The flat base of a steel bar stool has eight spokes that meet in the middle, where an upright hoop also stands. This part joins them. Heights are from the spokes' undersides.

- Spokes: box bars 10 wide and 20 high, 45 degrees apart. Their square inner ends are cut to suit this part.
- Hoop: a 25 mm tube bent to a centre-line radius of 225.5 mm, standing upright over the centre, in line with two opposite spokes. Its lowest point is at 21.5 mm.
- Every joint is MIG welded, and the torch must reach between the spokes.
- Load: up to 1,110 N down from the hoop.
- The floor is 15 mm below the spokes; stay at least 8 mm clear of it.
- Indoors, powder coated with the frame.
- 2,000 a year.

The spokes crowd each other at the centre, so the diameter comes first. On a 40 mm tube, neighbouring spokes stand about 6 mm apart at their corners, which is room for two 3 mm beads. On a 32 mm tube they would be about 3 mm apart.

I use S235 tube with a 5 mm wall, sawn 29 mm long. Set 3 mm below the spokes, it leaves a ledge for the lower bead and stands 6 mm above their tops. The top is notched with a 25 mm cutter, 4.25 mm deep, so that the hoop lies in a cradle rather than on two points. The hoop has already curved up slightly where it crosses the wall, so I place the notch 0.25 mm higher than the hoop's lowest point would suggest. Above the two spokes in line with the hoop, the notch leaves only 1.75 mm of wall, and the hoop passes about 2.3 mm above the spokes there. A full 3 mm bead would hold it off its cradle, so the top beads of these two spokes must be ground flush with the notch before the hoop goes in; their flank and lower beads stay full size. Sawing and one notch in a jig make the part.

CAD program (CadQuery, mm):

```python
"""Base hub. Its lower end is at z = 0, 3 mm below the spokes' undersides.

RING_Z, BASE_TOP, BASE_HUB_Z and HUB_Z are heights above the floor. The rim is the hoop.
"""

import cadquery as cq

FOOT_H = 6
FOOT_NUT_H = 8
RING_D = 22
RING_Z = FOOT_H + FOOT_NUT_H + RING_D / 2
BASE_SPOKE_H = 20
BASE_TOP = RING_Z + BASE_SPOKE_H / 2
BEAD = 3
BASE_HUB_D, BASE_HUB_WALL, BASE_HUB_H = 40, 5, 29  # leaves two beads' width between the spokes; its top cradles the rim
BASE_HUB_Z = BASE_TOP - BASE_SPOKE_H - BEAD
RIM_OD = 476
RIM_D = 25
RIM_R = (RIM_OD - RIM_D) / 2
RIM_GAP = 1.5  # between the base spokes and the rim; the two top beads under the rim are ground to suit
HUB_Z = BASE_TOP + RIM_GAP + RIM_OD / 2
CRADLE_Z = HUB_Z - RIM_R - BASE_HUB_Z + 0.25  # the rim has curved up at least so far at the hub's wall


def straight_tube(d, wall, length):
    return cq.Workplane("XY").circle(d / 2).circle(d / 2 - wall).extrude(length)


cradle = (
    cq.Workplane("XZ", origin=(0, 0, CRADLE_Z))
    .circle(RIM_D / 2)
    .extrude(BASE_HUB_D, both=True)
)
hub = straight_tube(BASE_HUB_D, BASE_HUB_WALL, BASE_HUB_H).cut(cradle)

result = hub
```
